- Sits in a robot joint between the output flange and the boss of a strain wave gear's cup, and holds the output bearing's inner ring. Datum: the top of the bearing's pocket.
- Bearing ring: bore Ø40, outside Ø50. With its shim it stands 0.05 to 0.1 mm above the datum and must be nipped by that.
- Output flange: a flat hub face 3 mm below the datum, inside the bearing's bore, with a Ø15.99 pilot through the middle.
- Gear cup: Ø32 boss, its face 2 mm above the datum. Outside the boss the cup's floor lies 1.5 mm higher.
- Eight M5 screws on Ø24, the first at 0°, pass through the cup's boss and this part into blind threads in the output flange.
- 100 N m peak goes through the faces by friction. Greased.
- 4,500 a year.

Friction at the 12 mm screw radius must carry 100 N m. At a coefficient of 0.12 that takes 100 / (0.12 × 0.012) = 69 kN, or about 170 MPa on the 410 mm² left under the gear's boss. I use 42CrMo4, which carries that without settling.

The part is a stepped disc. A Ø39.9 boss, 3 mm long, drops into the bearing's bore and rests on the flange, so the screw force runs straight through solid steel. A 2 mm lip of Ø46 reaches over the bearing's inner ring and bends slightly to nip it. The lip stays inside the ring's Ø50 and under the cup's floor.

The Ø16.3 bore and Ø5.3 holes leave the centring to the flange's pilot. It is turned and parted off bar, drilled, then ground on both faces, the boss's end until it stands 3.00 mm from the lip's underside, because hundredths of that step decide the nip.

The model, in FreeCAD:

```python
"""Large inner clamp. Lies under the flexspline and holds the crossed roller bearing's inner ring."""

import math
import FreeCAD as App
import Part
from FreeCAD import Vector

SPIGOT_PLAY = 0.05  # off the spigot
LEAD = 0.5  # lead-in chamfer
EDGE = 0.3  # broken edge
CLAMP_T = 2
CLAMP_STEP = 3  # the inner clamp's boss in the bearing's bore
CLAMP_PLAY = 0.3

roller_id = 40  # crossed roller bearing
boss_bore = 16
boss_pcd = 24
boss_screws = 8
boss_m = 5
land_d = roller_id + 5  # under the output seal's lip
boss_hole = boss_m + CLAMP_PLAY


def chamfered(points):
    """Corners (r, z) of an outline; a third number breaks that corner by so much."""
    out = []
    for k, (r, z, *size) in enumerate(points):
        for other in (points[k - 1], points[(k + 1) % len(points)]) if size else ():
            share = size[0] / math.dist((r, z), other[:2])
            out.append((r + (other[0] - r) * share, z + (other[1] - z) * share))
        if not size:
            out.append((r, z))
    return out


def half_section(points):
    """The sketch that is revolved about z."""
    corners = [Vector(r, 0, z) for r, z in chamfered(points)]
    return Part.Face(Part.makePolygon(corners + corners[:1]))


def inner_clamp_outline():
    way, boss, lip = (boss_bore + CLAMP_PLAY) / 2, (roller_id - 2 * SPIGOT_PLAY) / 2, (land_d + 1) / 2
    return [(way, -CLAMP_STEP, EDGE), (boss, -CLAMP_STEP, LEAD), (boss, 0), (lip, 0, EDGE), (lip, CLAMP_T), (way, CLAMP_T)]


clamp = half_section(inner_clamp_outline()).revolve(Vector(0, 0, 0), Vector(0, 0, 1), 360)

for k in range(boss_screws):
    angle = 2 * math.pi * k / boss_screws
    base = Vector(boss_pcd / 2 * math.cos(angle), boss_pcd / 2 * math.sin(angle), -CLAMP_STEP - 1)
    clamp = clamp.cut(Part.makeCylinder(boss_hole / 2, CLAMP_STEP + CLAMP_T + 2, base))

result = clamp
Part.show(result)
```
